A robot's wrist swings in a fork. One side is driven; on the other, this part carries the wrist in a ball bearing and also houses a small drive shaft that runs through the pivot. All distances are outward from the wrist's side face.

- Wrist: 26 mm pilot bore, 11 mm deep, and four M3 threads on a 42 mm circle.
- Fork bearing: 50 x 65 x 7 mm, at 3 to 10 mm, put on from the wrist's side.
- Shaft: two angular-contact bearings of 8 x 22 x 7 mm, starting at 0.5 and 13 mm, back to back. Their outer rings must slide in.
- A belt pulley turns from 21 mm outward. The screws are driven through holes in it.
- Radial load up to 800 N when the forearm twists at its peak torque.
- Yearly need: 1,000.

Two bearing fits lie one inside the other with screws between them, so the walls are thin and must be true. I turn the piece from C45, which expands with the bearing rings, and blacken it.

The outer seat is ground to 50.01 mm for a light press. A 3 mm lead of 49.95 mm in front of it lets the ring start by hand. A 54 mm shoulder stops the ring at 10 mm.

Inside, the bores are 22.005 mm, so the small outer rings slide. Between them stands a shoulder 5.5 mm wide with an 18 mm bore, which the shaft's spacer is matched to for preload.

The screw heads sink 5 mm into the shoulder and stay below its face. The nose beyond is only 30 mm across and ends at 20 mm, 1 mm short of the pulley. A short 25.98 mm spigot centres the whole on the wrist.

CAD program (CadQuery, mm):

```python
"""Trunnion."""

import cadquery as cq

TIGHT = 0.01
SLIP = 0.01
CLEAR = {3: 3.4, 4: 4.5, 5: 5.5, 6: 6.6, 8: 9, 10: 11}  # ISO 273

SMALL_BEARING = (8, 22, 7)
TRUNNION_BEARING = (50, 65, 7)
TRUNNION_PILOT = 26
BEVEL_BEARINGS = (0.5, 13)
TRUNNION_END = BEVEL_BEARINGS[1] + SMALL_BEARING[2]
TRUNNION_SEAT, TRUNNION_EDGE = 3, 0.4

_, outside, width = SMALL_BEARING
pilot = (TRUNNION_PILOT - 0.02) / 2
spigot = 49.95 / 2
seat = (TRUNNION_BEARING[0] + TIGHT) / 2
flange = 54 / 2
boss = 30 / 2
bore = (outside + SLIP / 2) / 2
shoulder = (outside - 4) / 2
low, high = BEVEL_BEARINGS[0] + width, BEVEL_BEARINGS[1]
edge = TRUNNION_EDGE

# A turned profile (radius, z), with the outer corners chamfered
TRUNNION = [
    (pilot - edge, -2),
    (pilot, -2 + edge),
    (pilot, 0),
    (spigot - edge, 0),
    (spigot, edge),
    (spigot, TRUNNION_SEAT),
    (seat, TRUNNION_SEAT),
    (seat, 10),
    (flange - edge, 10),
    (flange, 10 + edge),
    (flange, 16 - edge),
    (flange - edge, 16),
    (boss, 16),
    (boss, TRUNNION_END - edge),
    (boss - edge, TRUNNION_END),
    # The bore for two small bearings, with a shoulder between their outer rings.
    (bore + edge, TRUNNION_END),
    (bore, TRUNNION_END - edge),
    (bore, high),
    (shoulder + edge, high),
    (shoulder, high - edge),
    (shoulder, low + edge),
    (shoulder + edge, low),
    (bore, low),
    (bore, -2 + edge),
    (bore + edge, -2),
]

piece = (
    cq.Workplane("XZ")
    .polyline(TRUNNION)
    .close()
    .revolve(360, (0, 0, 0), (0, 1, 0))
)

# screws, with their heads sunk in the flange
result = (
    piece.copyWorkplane(cq.Workplane("XY", origin=(0, 0, 16)))
    .polarArray(42 / 2, 45, 360, 4)
    .cboreHole(CLEAR[3], 6, 5)
)
```
